Behind a benchtop developer the extraction line must step sideways and down, to where the site's tube comes in. Please design this connecting duct.

Datum is the centre of its inlet face; x right, y rearward, z up, in mm. The machine's exhaust stub, 25.4 outside and 23 inside, ends 1 mm in front of the inlet on the same axis, which runs along y. The outlet's centre is at 108, 245, −94.3 and also faces straight to the rear, toward the site's 25.4 tube.

A rubber cuff, 24 in bore and 50 long, joins each end and covers 25 of the duct. A P-clip for 25.4 tube, 12 wide, holds the duct on a post; the clip's middle is at y 212, on the outlet's axis.

The duct carries air with developer mist under slight suction, and only its own weight loads it. It should not narrow the line. Yearly need: 150.

Inlet and outlet point the same way but lie apart, so the duct is an offset with two equal bends of about 51°. It is one piece of 304 tube, 25.4 × 1.2 mm, bent over a mandrel and passivated. The bore stays 23 mm, as in the stub, and there is no joint inside where mist could leak.

Cuffs and clip need straight tube. At the outlet they take 25 mm for the cuff and 12 mm for the clip, with 2 mm between them, 39 mm together. I put the corners of the path 65 mm from the ends. Each bend uses 50.8 × tan 25.6° = 24.4 mm of that, so 40.6 mm stay straight, just enough for both.

The bend radius is 50.8 mm, twice the diameter, at both places, so one bending die does the whole part.

The part in build123d (millimetres):

```python
"""Exhaust duct."""

from build123d import *

TRAY_T = 1.52
TRAY_FOOT = (20, 10, 4, 3)  # across, high, screw, seat
TRAY_Z = TRAY_FOOT[1]
TRAY_TOP = TRAY_Z + TRAY_T
FOOT = (38, 32, 6, 7)  # across, high, screw, seat
BASE_T = 4.76
BASE_Z = TRAY_TOP + FOOT[1]
BOTTOM = BASE_Z + BASE_T
DEPTH = 330
EXHAUST_D = 25.4
TUBE_WALL = 1.2
EXHAUST_BEND_R = 2 * EXHAUST_D
EXHAUST_AT = (-48, 0)
STUB_Z, STUB_Y = BOTTOM + 105, DEPTH / 2 + 32
DUCT_END = (60, 443, 59)
DUCT_LEG = 65
CUT = Mode.SUBTRACT
DUCT_START = (EXHAUST_AT[0], STUB_Y + 1, STUB_Z)
DUCT_REACH = Vector(DUCT_END) - Vector(DUCT_START)
DUCT_PATH = [(0, 0, 0), (0, DUCT_LEG, 0), tuple(DUCT_REACH - Vector(0, DUCT_LEG, 0)), tuple(DUCT_REACH)]
points = DUCT_PATH
d = EXHAUST_D
wall = TUBE_WALL
radius = EXHAUST_BEND_R

with BuildPart() as tube:
    with BuildLine() as path:
        FilletPolyline(*points, radius=radius)
    with BuildSketch(Plane(points[0], z_dir=Vector(points[1]) - Vector(points[0]))):
        Circle(d / 2)
        Circle(d / 2 - wall, mode=CUT)
    sweep(path=path.wire())

result = tube.part
```
